A grapple cylinder must keep its grip if a hose bursts, so its holding valve sits directly on the barrel. This block houses the valve and joins the oil lines.
- Datum: the barrel's axis and its capped end. The barrel is 80 mm outside. Its cap seam covers the first 5 mm and must stay 5 mm clear.
- The port to the piston side is in the barrel's wall, 32 mm from that end.
- Cartridge: M20 x 1.5 with a 16 mm cavity 42 mm deep, inserted from the capped end. From its seat, the cylinder opening is at 20 mm, the closing line at 34 mm, and the opening line meets its inner end.
- Two hose fittings, G3/8 with 12 mm studs, one on each side.
- A 12 mm pipe runs on to the rod end, parallel to the barrel, 62 mm from its axis.
- Up to 30 MPa. No hose between valve and barrel.
- 600 a year.

The block is welded to the barrel, so no joint or hose between valve and piston can burst. That calls for a weldable steel: S355, milled and drilled.

It is 60 mm long and 60 mm wide, and starts 12 mm from the barrel's end, clear of the cap seam. The underside is hollowed to the barrel's 40 mm radius over the middle 42 mm. Outside that the foot stands off, which leaves a groove along each side for the weld. The weld must close both ends too, or oil at up to 30 MPa escapes between block and barrel. At the capped end, a square edge would leave only 2 mm for the bead beside the 5 mm that the cap seam must have clear. So the hollowed edge at that end has a 6 mm bevel at 45 degrees, and the bead lies within the block's length, 7 mm from the cap seam. The cartridge's seat, thread and cavity are finished after welding, as the bead ends 6 mm from the thread.

The cartridge lies parallel to the barrel, in line with the pipe, so one drilling carries the opening line from the valve's end to the pipe socket. A straight 8 mm hole joins the valve to the barrel's port. The G3/8 ports are on opposite sides, 34 and 48 mm from the cartridge's seat, each in line with its passage.

At least 12 mm of steel lies between the cavity with its thread and the barrel or the top face, about 46 MPa at 30 MPa oil pressure. Beside the bevel, 6 mm of that is weld metal.

CAD program (build123d, mm):

```python
"""Valve block. The z axis is the barrel's axis; z = 0 is the cartridge's seat, 12 mm from the barrel's capped end.

CAP_PORT and VALVE_FROM are measured from the cylinder's base pin, which lies 44 mm beyond that end.
"""

import math
from collections import namedtuple
from build123d import *

Thread = namedtuple("Thread", "d pitch drill")
M20X15 = Thread(20, 1.5, 18.5)
G38, G12 = Thread(16.662, 1.337, 15), Thread(20.955, 1.814, 19)  # ISO 228 G3/8 and G1/2 ports
PORT_THREAD_L, PORT_DEPTH = {G38: 14.5, G12: 17}, 17
BARREL_D = 80
CAP_PORT = 76
OIL_WAY = 8
VALVE_FROM, VALVE_L, VALVE_W = 56, 60, 60
VALVE_FOOT, VALVE_TOP, PIPE_OUT = 34, 85, 62  # its foot leaves a groove along the barrel for the weld
CLOSE_PORT, OPEN_PORT = 34, 48  # from the cartridge's seat
WELD_BEVEL = 6  # at the capped end, it takes the bead within the block's length, clear of the cap seam
PIPE_D = 12
PIPE_SOCKET = 6
MAX_Z = (Align.CENTER, Align.CENTER, Align.MAX)


def outline(*corners):
    """A face through corners (x, y), or (x, y, radius) where the corner is rounded."""
    points, ends, edges = [Vector(c[0], c[1]) for c in corners], [], []
    for k, corner in enumerate(corners):
        here = points[k]
        if len(corner) == 2:
            ends.append((here, None, here))
            continue
        back, ahead = (points[k - 1] - here).normalized(), (points[(k + 1) % len(points)] - here).normalized()
        half = math.radians(back.get_angle(ahead)) / 2
        leg, rise = corner[2] / math.tan(half), corner[2] / math.sin(half) - corner[2]
        ends.append((here + back * leg, here + (back + ahead).normalized() * rise, here + ahead * leg))
    for k, (start, middle, end) in enumerate(ends):
        if (start - ends[k - 1][2]).length > 1e-4:
            edges.append(Edge.make_line(ends[k - 1][2], start))
        if middle is not None:
            edges.append(Edge.make_three_point_arc(start, middle, end))
    return Face(Wire(edges))


def section(*points):
    """Half the section of a round piece, as (diameter, z)."""
    return Plane.XZ * outline(*[(d / 2, z) for d, z in points])


Drilling = namedtuple("Drilling", "at along d depth thread thread_depth", defaults=(None, 0))


def tapped(at, along, thread, thread_depth, depth):
    return Drilling(at, along, thread.drill, depth, thread, thread_depth)


def drill(holes):
    """Cuts drilled and tapped holes, with the drill's point, out of the piece being built."""
    for hole in holes:
        point = hole.d / 2 / math.tan(math.radians(59))
        mouth = [(hole.thread.d, -1), (hole.thread.d, hole.thread_depth), (hole.d, hole.thread_depth)] if hole.thread else [(hole.d, -1)]
        cutter = Solid.revolve(section((0, -1), *mouth, (hole.d, hole.depth), (0, hole.depth + point)), 360, Axis.Z)
        add(Plane(hole.at, z_dir=hole.along) * cutter, mode=Mode.SUBTRACT)


def saddle_block(foot, top, width, length, holes):
    with BuildPart() as block:
        with BuildSketch():
            with Locations((foot, 0)):
                Rectangle(top - foot, width, align=(Align.MIN, Align.CENTER))
            Circle(BARREL_D / 2, mode=Mode.SUBTRACT)
        extrude(amount=length)
        drill(holes)
    return block.part


CAVITY_D, CAVITY_DEPTH = 16, 42
VALVE_HOLES = [
    tapped((PIPE_OUT, 0, 0), (0, 0, 1), M20X15, 13.5, 23),
    Drilling((PIPE_OUT, 0, 0), (0, 0, 1), CAVITY_D, CAVITY_DEPTH),
    Drilling((PIPE_OUT, 0, VALVE_L), (0, 0, -1), OIL_WAY, VALVE_L - CAVITY_DEPTH),
    Drilling((BARREL_D / 2, 0, CAP_PORT - VALVE_FROM), (1, 0, 0), OIL_WAY, PIPE_OUT - BARREL_D / 2),
    *[tapped((PIPE_OUT, side * VALVE_W / 2, z), (0, -side, 0), G38, PORT_THREAD_L[G38], PORT_DEPTH) for side, z in ((1, CLOSE_PORT), (-1, OPEN_PORT))],
    *[Drilling((PIPE_OUT, side * VALVE_W / 2, z), (0, -side, 0), OIL_WAY, VALVE_W / 2) for side, z in ((1, CLOSE_PORT), (-1, OPEN_PORT))],
]
PIPE_SOCKET_D = PIPE_D + 0.2

with BuildPart() as block:
    add(saddle_block(VALVE_FOOT, VALVE_TOP, VALVE_W, VALVE_L, VALVE_HOLES))
    # The bevel is a cone of 45 degrees round the barrel's axis, cut 1 mm past both its ends
    revolve(section((0, -1), (BARREL_D + 2 * (WELD_BEVEL + 1), -1), (BARREL_D - 2, WELD_BEVEL + 1), (0, WELD_BEVEL + 1)), Axis.Z, mode=Mode.SUBTRACT)
    with Locations((PIPE_OUT, 0, VALVE_L)):
        Cylinder(PIPE_SOCKET_D / 2, PIPE_SOCKET, align=MAX_Z, mode=Mode.SUBTRACT)

result = block.part
```
